- Last gear of the drive in a toy robot's foot: it turns the wheel axle at 92 rpm. Greased, in a closed case.
- Its driver has 8 teeth, module 0.5, 20 degrees, profile shift +0.4, on an axis 8 mm away, and the ratio is 3:1.
- The axle is 2 mm steel, knurled where the gear and the wheels sit, with a collar 2.8 mm across. Measured from the collar's face, the driver's teeth reach 3.0 mm along the axle.
- A wheel follows on the same axle. Its hub, 4.4 mm across, must come to rest exactly 3.4 mm from the collar, since that sets the axle's end float.
- Gear and axle must turn as one. Torque: 29 mN m running, 80 mN m if a child blocks the wheels.
- Number needed: 200,000 a year.

A blocked wheel sizes this gear. At 24 teeth and module 0.5 the pitch radius is 6 mm, so 80 mN m puts 13 N on a tooth. The inward shift and the backlash thin the teeth at the root: with sharp corners a tooth would be only 0.66 mm thick there, and with the load at its tip the form factor would be about 0.15. A face 3 mm wide would then see 13.3 / (3 × 0.5 × 0.15) = 59 MPa. Acetal bears about 65, so next to nothing would be left for shocks, and the sharp corners would make this worse. The roots therefore have a radius of 0.2 mm, which still clears the driver's tips. That raises the form factor to about 0.19 and lowers the stress to 47 MPa, so over a quarter of the strength is left for shocks. A face 2 mm wide would see 70 MPa, which is too much.

The teeth are shifted inward by 0.4 to match the driver at 8 mm centres. The bore is 1.95 mm, a press fit on the axle's knurl, which still carries the torque when the acetal's grip has relaxed.

The gear is pushed home against the collar. On its other face a hub, 4.4 mm across and 0.4 high, makes up the 3.4 mm at which the wheel must stop. Both ends therefore have to be flat. The mould feeds the gear through three pin gates on the face round that hub, which leaves the ends clean and helps the gear to run true.

CAD program (build123d, mm):

```python
"""Output gear. Its lower face, at z = -3, lies on the axle's collar, and its hub, from z = 0 up, is the stop for one wheel."""

import math
from build123d import *

BORE_DRAFT = 0.6
MODULE, PINION_TEETH, WHEEL_TEETH, SHIFT, BACKLASH = 0.5, 8, 24, 0.4, 0.1
OUTPUT_GEAR_W = 3
ROOT_R = 0.2  # at the foot of each tooth; it clears the driver's tips
PRESS_BORE = 1.95
WHEEL_HUB_D = 4.4
WHEEL_X0 = 3.2
OUTPUT_GEAR_X = 0.2


def lean(degrees):
    return math.tan(math.radians(degrees))


def peg(at, d, z0, z1, draft=BORE_DRAFT):
    """A round pin, d across at z0. Positive draft narrows it toward z1."""
    plane = Plane((*at, z0), (1, 0, 0), (0, 0, math.copysign(1, z1 - z0)))
    h = abs(z1 - z0)
    return Solid.make_cone(d / 2, d / 2 - h * lean(draft), h, plane) if draft else Solid.make_cylinder(d / 2, h, plane)


def along(at, angle, ahead, aside):
    c, s = math.cos(math.radians(angle)), math.sin(math.radians(angle))
    return at[0] + ahead * c - aside * s, at[1] + ahead * s + aside * c


def teeth(count, shift, phase):
    """The face of an involute spur gear; with phase 0 a tooth points along Y, with 0.5 a gap."""
    pitch, pressure = MODULE * count / 2, math.radians(20)
    base, root, tip = pitch * math.cos(pressure), pitch + MODULE * (shift - 1.25), pitch + MODULE * (shift + (0.9 if shift > 0 else 1))
    involute = lambda a: math.tan(a) - a
    thick = MODULE * (math.pi / 2 + 2 * shift * math.tan(pressure)) - BACKLASH / 2
    half = lambda r: math.degrees(thick / (2 * pitch) + involute(pressure) - involute(math.acos(base / max(r, base))))
    radii = [max(base, root) + (tip - max(base, root)) * f for f in (0, 0.4, 1)]
    edges = []
    for k in range(count):
        at = lambda r, s, n=0: Vector(along((0, 0), 90 + 360 * (k + n + phase) / count + s * half(r), r, 0))
        edges += [Edge.make_three_point_arc(*(at(r, s) for r in radii)) for s in (-1, 1)]
        edges += [Edge.make_line(at(tip, -1), at(tip, 1)), Edge.make_line(at(root, 1), at(root, -1, 1))]
        if root < base:
            edges += [Edge.make_line(at(root, s), at(base, s)) for s in (-1, 1)]
    return Face(Wire(edges))


def gear(wheel_w, hub_l, pinion_w, bore):
    """From z = 0 down: a wheel, a plain hub and a pinion, as far as it has them."""
    with BuildPart() as part:
        if wheel_w:
            extrude(teeth(WHEEL_TEETH, -SHIFT, 0.5), wheel_w, (0, 0, -1))
        if hub_l:
            add(peg((0, 0), 5.7, -wheel_w, -wheel_w - hub_l, 1))
        if pinion_w:
            extrude(Pos(0, 0, -wheel_w - hub_l) * teeth(PINION_TEETH, SHIFT, 0), pinion_w, (0, 0, -1))
        Hole(bore / 2)
        chamfer(part.faces().sort_by(Axis.Z)[0].inner_wires()[0].edges(), 0.15)
    return part.part


with BuildPart() as part:
    add(gear(OUTPUT_GEAR_W, 0, 0, PRESS_BORE))
    root = MODULE * (WHEEL_TEETH / 2 - SHIFT - 1.25)
    fillet([e for e in part.edges().filter_by(Axis.Z) if abs(math.hypot(e.center().X, e.center().Y) - root) < 0.01], ROOT_R)
    add(peg((0, 0), WHEEL_HUB_D, 0, WHEEL_X0 + OUTPUT_GEAR_X - OUTPUT_GEAR_W, 1))
    Hole(PRESS_BORE / 2)

result = part.part
```
